An I/O board lies open on an electrics tray inside a vehicle. Fitters drop screws and wire ends there, so it needs a cover that lets the leads out.

From the board's middle:
- The board is 120 x 80 mm. Its underside is 8 mm above the tray.
- Two M3 threaded spacers stand at (-55, -35) and (55, 35). Their tops are 34.6 mm above the tray.
- Plugs stand in two rows, 31 mm to each side of the long centre line. Their leads, 4 to 8 mm thick, rise straight up.
- Bought rubber strips that close round the leads fit round-ended openings of 98 x 10 mm.
- A terminal block stands 45 mm from the middle on one long side.
- The cover must come off with the tray in place.
- 120 a year, dry and indoors.

Loose metal arrives from above and from the side, so the cover is a pan turned upside down: laser cut and folded from 1 mm galvanised sheet, without paint.

Inside it is 124 x 84 mm, 2 mm beyond the board all round. Outside it reaches 43 mm from the middle, which just passes the terminal block at 45. The rims are 34.1 mm deep and end 0.5 mm above the tray, so the cover rests on its two spacers and doesn't rock on the rims.

Two 98 x 10 mm openings lie straight over the plug rows. The leads rise through their rubber strips without a bend. Two M3 screws at opposite corners hold the cover, and both are reached from above.

CAD program (build123d, mm):

```python
"""Board cover. Lies rims down over the I/O board; the leads rise through a strip over each row of plugs.

Drawn rims up, with z = 0 on the inside of its top. Turned half round about X it lies as fitted, so y here is the brief's -y.
"""

from build123d import *

FLOOR_GAP = 40
TUBE_H = 100
TUBE_TOP = FLOOR_GAP + TUBE_H
DECK_T = 8
DECK_Z = TUBE_TOP + DECK_T
TRAY_T = 2
TRAY_RISE = 20
TRAY_Z = DECK_Z + TRAY_RISE
BOARD = (120, 80)
BOARD_T = 1.6
STANDOFF = 10
BOARD_HOLES = [(x, y) for x in (-55, 0, 55) for y in (-35, 35)]
ROW_Y, BOARD_GAP, BOARD_COVER_T, BOARD_COVER_RISE, ENTRY = 31, 2, 1, 25, (98, 10)
BOARD_COVER_SCREWS = [BOARD_HOLES[0], BOARD_HOLES[-1]]
CLEARANCE = {3: 3.4, 4: 4.5, 5: 5.5, 6: 6.6, 8: 9, 10: 11}
DOWN = (Align.CENTER, Align.CENTER, Align.MAX)
CUT = Mode.SUBTRACT


def holes(plane, spots, diameter, depth):
    """Round holes from the plane into the piece, against its normal."""
    with Locations(*[plane.location * Pos(*spot) for spot in spots]):
        Cylinder(diameter / 2, depth, align=DOWN, mode=CUT)


def folded(plane, corners, thickness, radii):
    """The section of a folded sheet: the metal lies right of the corners; radii are inside the bends."""
    face = [Vector(*corner) for corner in corners]
    ways = [(b - a).normalized() for a, b in zip(face, face[1:])]
    rights = [Vector(way.Y, -way.X) for way in ways]
    back = [point + (a + b) * thickness / (1 + a.dot(b)) for point, a, b in zip(face, rights[:1] + rights, rights + rights[-1:])]
    radii = radii if isinstance(radii, list) else [radii] * (len(face) - 2)
    with BuildSketch(plane) as section:
        Polygon(*back, *reversed(face), align=None)
        for k, radius in enumerate(radii, 1):
            inner, outer = (face, back) if ways[k - 1].cross(ways[k]).Z > 0 else (back, face)
            fillet(section.vertices().sort_by_distance(outer[k])[0], radius + thickness)
            fillet(section.vertices().sort_by_distance(inner[k])[0], radius)
    return section.sketch


def pan_sides(plane, inside, length, height, thickness, radius):
    half = inside / 2
    extrude(folded(plane, [(-half, height), (-half, 0), (half, 0), (half, height)], thickness, radius), length / 2, both=True)


BOARD_Z = TRAY_Z - TRAY_T + STANDOFF
BOARD_COVER_Z = BOARD_Z + BOARD_T + BOARD_COVER_RISE

(length, width), depth = [side + 2 * BOARD_GAP for side in BOARD], BOARD_COVER_Z - TRAY_Z - 0.5
with BuildPart() as cover:
    pan_sides(Plane.XZ, length, width - 2 * BOARD_COVER_T, depth, BOARD_COVER_T, BOARD_COVER_T)
    pan_sides(Plane.YZ, width, length - 2 * BOARD_COVER_T, depth, BOARD_COVER_T, BOARD_COVER_T)
    holes(Plane.XY, [(x, -y) for x, y in BOARD_COVER_SCREWS], CLEARANCE[3], BOARD_COVER_T)
    with BuildSketch():
        with Locations((0, -ROW_Y), (0, ROW_Y)):
            SlotOverall(*ENTRY)
    extrude(amount=-BOARD_COVER_T, mode=CUT)

result = cover.part
```
